A small brushed motor, 17,500 rpm free and 5.3 mN m at stall, needs a pinion to drive the first gear of a servo, 200,000 a year. Its shaft is 1.5 mm across and ends 3.7 mm above the motor's face, with eight knurled ridges, 1.58 mm over them, between 1.5 and 3.1 mm; a boss fills the first 1.2 mm. The driven wheel is acetal, 51 teeth of module 0.3 at 20 degrees, 0.33 mm thick on the pitch circle and 15.6 mm across, 9.0 mm away and 2.6 to 3.4 mm above the motor's face; it must turn 5.67 times slower, and the pinion runs inside a 4.5 mm bore.

The ratio fixes nine teeth. With so few, a standard tooth would be undercut, so I make it 0.57 mm thick on the pitch circle against the wheel's 0.33, which leaves 0.04 mm of backlash. The root circle is 2.25 mm, so over a 1.5 mm shaft the hub is only 0.375 mm thick.

Plastic that thin would creep off a press fit, so the pinion is free-cutting brass: turned and drilled from bar, then hobbed on its bore. The bore is drilled to the shaft's own 1.5 mm. Only the knurl's ridges bite, and the thin hub is not stretched all round. A small chamfer starts it on the shaft.

It is 2.2 mm long, which covers the whole knurl, ends level with the shaft and stays 0.3 mm off the motor's boss.

The part in build123d (millimetres):

```python
"""Motor pinion. Its chamfered lower end is at z = 0, which lies 1.5 above the motor's face."""

import math
from collections import namedtuple
from build123d import *

fit = 0.05
Teeth = namedtuple("Teeth", "count module pressure_angle thickness root_d tip_d")
motor_pinion = Teeth(9, 0.3, 20, 0.57, 2.25, 3.55)
pinion_h = 2.2
motor_shaft_d = 1.5
UP = (Align.CENTER, Align.CENTER, Align.MIN)


def polar(r, angle):
    return (r * math.cos(angle), r * math.sin(angle))


def gear_outline(teeth, gap_at_left=False):
    """Involute teeth with round roots. A tooth points along +x, or a gap along -x."""
    z, m, pressure_angle, thickness, root_d, tip_d = teeth
    alpha, half_pitch = math.radians(pressure_angle), math.pi / z
    pitch_r, root_r = m * z / 2, root_d / 2
    base_r, foot_r = pitch_r * math.cos(alpha), root_r + 0.2 * m
    start_r = base_r if base_r > foot_r else foot_r
    flank = []
    for k in range(5):
        r = start_r + (tip_d / 2 - start_r) * (k / 4) ** 1.5
        roll = math.acos(min(base_r / r, 1))
        flank.append((r, thickness / (2 * pitch_r) + math.tan(alpha) - alpha - math.tan(roll) + roll))
    foot = flank[0][1]
    with BuildSketch() as outline:
        with BuildLine():
            for k in range(z):
                mid = 2 * k * half_pitch + (math.pi + half_pitch if gap_at_left else 0)
                for side in (-1, 1):
                    Spline([polar(r, mid + side * half) for r, half in flank])
                    if start_r > foot_r:
                        Line(polar(foot_r, mid + side * foot), polar(start_r, mid + side * foot))
                ThreePointArc(*[polar(tip_d / 2, mid + side * flank[-1][1]) for side in (-1, 0, 1)])
                ThreePointArc(polar(foot_r, mid + foot), polar(root_r, mid + half_pitch),
                              polar(foot_r, mid + 2 * half_pitch - foot))
        make_face()
    return outline.sketch


with BuildPart() as pinion:
    extrude(gear_outline(motor_pinion), pinion_h, dir=(0, 0, 1))
    # Drilled to the shaft's size: only the knurl's ridges cut into the brass, so that the thin hub is not stretched
    Cylinder(motor_shaft_d / 2, pinion_h, align=UP, mode=Mode.SUBTRACT)
    Cone(motor_shaft_d / 2 + fit, motor_shaft_d / 2, fit, align=UP, mode=Mode.SUBTRACT)

result = pinion.part
```
